- Quick-release tray for a 6 kg drone battery, lying on a flat plastic deck.
- Datum: the deck's surface at the aircraft's centre; x right, y forward.
- In front, a fixed bar at y 135 leaves a gap 29 mm wide and 2.5 high.
- Behind, a turning catch at (0, −153) has a 12 mm hub. Its two wings, 22 × 8 mm overall, press down from 2.3 mm above the deck. Opened, they point fore and aft and must pass through the tray.
- A 3 mm pip on the catch's lever clicks in at (24, −153). The lever is 8 mm wide and reaches 27 mm from the hub's centre. Opened, it points aft and must pass too.
- The bay is 214 mm wide and ends at y 144.
- Three 25 mm straps hold a pack up to 140 mm wide. They pass under the tray's edges in two channels in the deck, 20 mm wide and 4 deep, at x ±85 from y −110 to 94.
- 3 g landings; a warm pack; bare hands.
- 3,000 a year.

Both holders leave little height: 2.5 mm under the bar and 2.3 mm under the wings. Sheet of 2 mm, with powder coat on both faces, comes to about 2.1 mm and slides under both. Aluminium 5052 is stiff enough on a flat deck, and the laser cuts any outline without a die.

A tongue 28.2 mm wide goes under the bar. It holds down and keeps the plate straight. The keyhole at the rear does the locating, with 0.2 mm round the hub and slots for the opened wings. The rear slot runs out through the edge, for the lever. The tongue is free fore and aft, so the deck's moulding errors can't jam it.

Six pairs of slots, 40 × 4 mm, take the straps. The inner ones leave 154 mm between them for the pack. Eighteen slanted slots save weight. They don't cool a 140 mm pack, which covers them, while the deck closes them below. But a warm pack, at up to about 60 °C, harms neither the aluminium nor its coat. Outline and slots are chamfered 0.3 mm on both faces, for hands and webbing.

The part in FreeCAD (millimetres):

```python
"""Battery plate. The 0.3 mm chamfers on its outline and slots are cut but not drawn."""

import FreeCAD as App
import Part
from FreeCAD import Vector

PLATE_X, PLATE_FRONT, PLATE_BACK, PLATE_TAB, PLATE_T = 105, 127, -134, -162, 2
STRAP_X, STRAP_Y = (79, 91), (-88, -8, 72)  # its pairs of strap slots
BAR_PITCH = 40
BAR_WIDTH = 10
KEEPER_Y = 135
BAR_SLOT = 1  # the front bar's feet are so much longer than wide
PLATE_TONGUE = (BAR_PITCH - BAR_WIDTH - BAR_SLOT) / 2 - 0.4  # half its width, between the feet of the front bar
CATCH_Y = -153
CATCH_R = 6
CATCH_WIDTH = 8
CATCH_WING = 11
CATCH_PLAY = 0.2
PIP_X = 24
PIP_HOLE = 3


def plate_outline():
    right = [(32, PLATE_TAB), (48, PLATE_BACK), (PLATE_X - 6, PLATE_BACK), (PLATE_X, PLATE_BACK + 6), (PLATE_X, PLATE_FRONT - 12), (PLATE_X - 12, PLATE_FRONT), (PLATE_TONGUE, PLATE_FRONT), (PLATE_TONGUE, KEEPER_Y + 5)]
    return right + [(-x, y) for x, y in reversed(right)]


def plate_slots():
    """Both end centres and the width of each slot: nine vents a side, and three pairs for the battery straps."""
    vents = [((sx * 22, y), (sx * 54, y + 27), 5) for sx in (1, -1) for y in range(-84, 77, 20)]
    return vents + [((sx * x, y - 18), (sx * x, y + 18), 4) for sx in (1, -1) for x in STRAP_X for y in STRAP_Y]


def slot(a, b, width):
    a, b = Vector(a[0], a[1], 0), Vector(b[0], b[1], 0)
    along = (b - a).normalize() * (width / 2)
    side = Vector(-along.y, along.x, 0)
    wire = Part.Wire([
        Part.LineSegment(a - side, b - side).toShape(),
        Part.Arc(b - side, b + along, b + side).toShape(),
        Part.LineSegment(b + side, a + side).toShape(),
        Part.Arc(a + side, a - along, a - side).toShape(),
    ])
    return Part.Face(wire).extrude(Vector(0, 0, PLATE_T))


def fillet_upright(shape, radius):
    return shape.makeFillet(radius, [e for e in shape.Edges if e.BoundBox.ZLength > PLATE_T / 2])


points = [Vector(x, y, 0) for x, y in plate_outline()]
plate = Part.Face(Part.makePolygon(points + points[:1])).extrude(Vector(0, 0, PLATE_T))
plate = fillet_upright(plate, 3)

# keyhole that passes over the opened catch, and the hole for its pip
width, length = CATCH_WIDTH + 0.8, 2 * CATCH_WING + 1.6
keyhole = fillet_upright(Part.makeBox(width, length, PLATE_T, Vector(-width / 2, CATCH_Y - length / 2, 0)), 1)
keyhole = keyhole.fuse(Part.makeCylinder(CATCH_R + CATCH_PLAY, PLATE_T, Vector(0, CATCH_Y, 0)))
pip_hole = Part.makeCylinder(PIP_HOLE / 2, PLATE_T, Vector(PIP_X, CATCH_Y, 0))

plate = plate.cut([slot(a, b, width) for a, b, width in plate_slots()])
plate = plate.cut(keyhole).cut(pip_hole)

result = plate.removeSplitter()
Part.show(result)
```
